Round a delivery robot's body runs a 10 mm open seam between the lower covers and the shoulder cover. On each flat side this part closes the seam from behind and shows in it as a coloured line.

- Datum: the side panel's middle, and height above the floor.
- The seam's middle line is at 402 up to 56 behind the middle, rises to 445 at 130, and stays there. Each cover's edge is 5 from that line.
- The side panel is 319.4 long, 3 mm ABS, and comes off for service. The shoulder cover stays on.
- Behind the panel, a steel frame leaves a gap of 1.5.
- The panel's middle screw, M4, is at 296, where nothing else fills that gap.
- No load but the screw's clamping.
- 400 a year, the same part for left and right.

Only the gap behind the panel limits the thickness, so I cut the band from 1.5 mm ABS sheet, blue right through. A scratch then doesn't show, and there is nothing to paint. It is flat and needs no bending.

The band follows the seam's step and is 28 high: 19 below the middle line and 9 above. That gives 14 mm behind the panel, where it is cemented on, and 4 mm behind the shoulder's edge, so no gap shows if the covers sit a little off. The upper lap is left loose, so panel and band come away together: they drop a few millimetres and lift off.

A tongue, 26 wide, hangs from the band down to 283. It packs the gap at the middle screw, with a 4.5 mm hole for it. Without it, tightening that screw could pull the panel inward by up to 1.5 mm.

The part in FreeCAD (millimetres):

```python
"""Side band. Lap band behind the shoulder seam; its tongue packs the panel's middle screw.

Drawn lying flat: x runs to the rear from the panel's middle, y is the height above the floor, z the thickness.
"""

import FreeCAD as App
import Part
from FreeCAD import Vector

TOP = 500
BAND = 1.5
JOINT_X = 160  # where the end covers meet the side panels
LAP = 19
LIP = 9
SEAM_FRONT = 402
SEAM_REAR = 445
BASE_SEAM = [(-300, SEAM_FRONT), (56, SEAM_FRONT), (130, SEAM_REAR), (300, SEAM_REAR)]  # x, y
WINDOW_R = 7
JOINT_GAP, PANEL_SCREW_X, PANEL_SCREW_Z = 0.3, 144, (140, 296)
PANEL_SCREWS = [*[(x, z) for z in PANEL_SCREW_Z for x in (-PANEL_SCREW_X, PANEL_SCREW_X)], (0, PANEL_SCREW_Z[1])]
CLEAR = {3: 3.4, 4: 4.5, 5: 5.5, 6: 6.6, 8: 9}


def window(u, v, width, height, r=WINDOW_R):
    block = Part.makeBox(width, height, BAND, Vector(u - width / 2, v - height / 2, 0))
    return block.makeFillet(r, [e for e in block.Edges if e.BoundBox.ZLength > BAND / 2])


def edge_of(seam, low, high):
    """The strip along a seam line, from the line raised by low to the line raised by high."""
    points = [Vector(u, v + low, 0) for u, v in seam] + [Vector(u, v + high, 0) for u, v in reversed(seam)]
    return Part.Face(Part.makePolygon(points + points[:1])).extrude(Vector(0, 0, BAND))


half = JOINT_X - JOINT_GAP
band = Part.makeBox(2 * half, 2 * TOP, BAND, Vector(-half, -TOP, 0))
band = band.common(edge_of(BASE_SEAM, -LAP, LIP))
band = band.fuse(window(0, PANEL_SCREWS[-1][1] + 40, 26, 106))
band = band.cut(Part.makeCylinder(CLEAR[4] / 2, BAND + 2, Vector(*PANEL_SCREWS[-1], -1)))

result = band.removeSplitter()
Part.show(result)
```
